Four pivots of a delivery robot, two on its rocking axle and two under its cargo box, each need a 6004 bearing (20 x 42 x 12 mm) held in a 10 mm aluminium plate that has a 50 mm bore and four M4 threads on a 60 mm circle. The worst one carries about 1.7 kN across the shaft and 800 N along it toward the plate's far side or back, and at that pivot a retaining plate will lie across this part's face and the bearing's, so the two must end flush. From the far side a 27 mm washer, or at one pivot the 36 mm spigot of a sensor holder, must enter toward the bearing; it's wet and gritty out there, and 160 are used a year.

A 12 mm bearing pressed straight into a 10 mm plate would stick out and have no shoulder. A turned aluminium cup gives it both a full seat and a stop.

The pilot is 49.96 mm, an easy fit in the plate's bore, and 13 mm long. A 70 mm flange, 4 mm thick, carries four 4.5 mm holes on the 60 mm circle. The bearing's seat is 41.98 mm, for a light press, and 12 mm deep from the flange's face, so bearing and flange end flush.

Behind the seat stands a lip 5 mm thick with a 36 mm opening, which passes the washer and fits the sensor holder. It laps the outer ring by 3 mm. The 800 N shear it with 800 / (π × 42 × 5) = 1.2 MPa. Across the shaft, 1.7 kN press on 42 × 12 mm with 3.4 MPa, so the 4 mm wall is ample.

The model, in FreeCAD:

```python
"""Bearing cup."""

import math
import FreeCAD as App
import Part
from FreeCAD import Vector

CLEAR = {3: 3.4, 4: 4.5, 5: 5.5, 6: 6.6, 8: 9}
BEARING = {6001: (12, 28, 8, 17.1), 6004: (20, 42, 12, 27), 6005: (25, 47, 12, 32)}  # bore, outside, width, inner ring
EDGE = 0.5  # lead-in of bores and shaft ends
PLAY = 0.04  # off a pilot
SEAT = 0.01  # off the radius of the bearing's seat, for a light press
CUP_D, CUP_L, CUP_FLANGE, CUP_FLANGE_T, CUP_PCD, CUP_LIP = 50, 13, 70, 4, 60, 36  # bearing cup of rocker and box
CUP_BEARING = CUP_FLANGE_T - BEARING[6004][2]


def sin(angle):
    return math.sin(math.radians(angle))


def cos(angle):
    return math.cos(math.radians(angle))


def polar(radius, angle, z=0):
    return Vector(radius * cos(angle), radius * sin(angle), z)


def ring(pcd, count, z=0, start=0):
    """Places on a bolt circle."""
    return [polar(pcd / 2, start + k * 360 / count, z) for k in range(count)]


def drilled(shape, places, d, depth):
    holes = [Part.makeCylinder(d / 2, depth, place - Vector(0, 0, depth)) for place in places]
    return shape.cut(holes)


def eased(points):
    """A turned profile (r, z); a third number chamfers that corner."""
    out = []
    for k, (r, z, *cut) in enumerate(points):
        here = Vector(r, 0, z)
        if cut:
            for p in (points[k - 1], points[(k + 1) % len(points)]):
                way = Vector(p[0], 0, p[1]) - here
                way.normalize()
                out.append(here + way * cut[0])
        else:
            out.append(here)
    return out


def turn(profile):
    """Revolves a profile about z."""
    points = eased(profile)
    face = Part.Face(Part.makePolygon(points + points[:1]))
    return face.revolve(Vector(0, 0, 0), Vector(0, 0, 1), 360)


BORE_6004 = BEARING[6004][1] / 2 - SEAT
BEARING_CUP = [(CUP_LIP / 2, -CUP_L, EDGE), (CUP_D / 2 - PLAY / 2, -CUP_L, EDGE), (CUP_D / 2 - PLAY / 2, 0), (CUP_FLANGE / 2, 0), (CUP_FLANGE / 2, CUP_FLANGE_T, EDGE), (BORE_6004, CUP_FLANGE_T, EDGE),
               (BORE_6004, CUP_BEARING), (CUP_LIP / 2, CUP_BEARING)]


def make_bearing_cup():
    cup = turn(BEARING_CUP)
    return drilled(cup, ring(CUP_PCD, 4, CUP_FLANGE_T, 45), CLEAR[4], CUP_FLANGE_T)


result = make_bearing_cup()
Part.show(result)
```
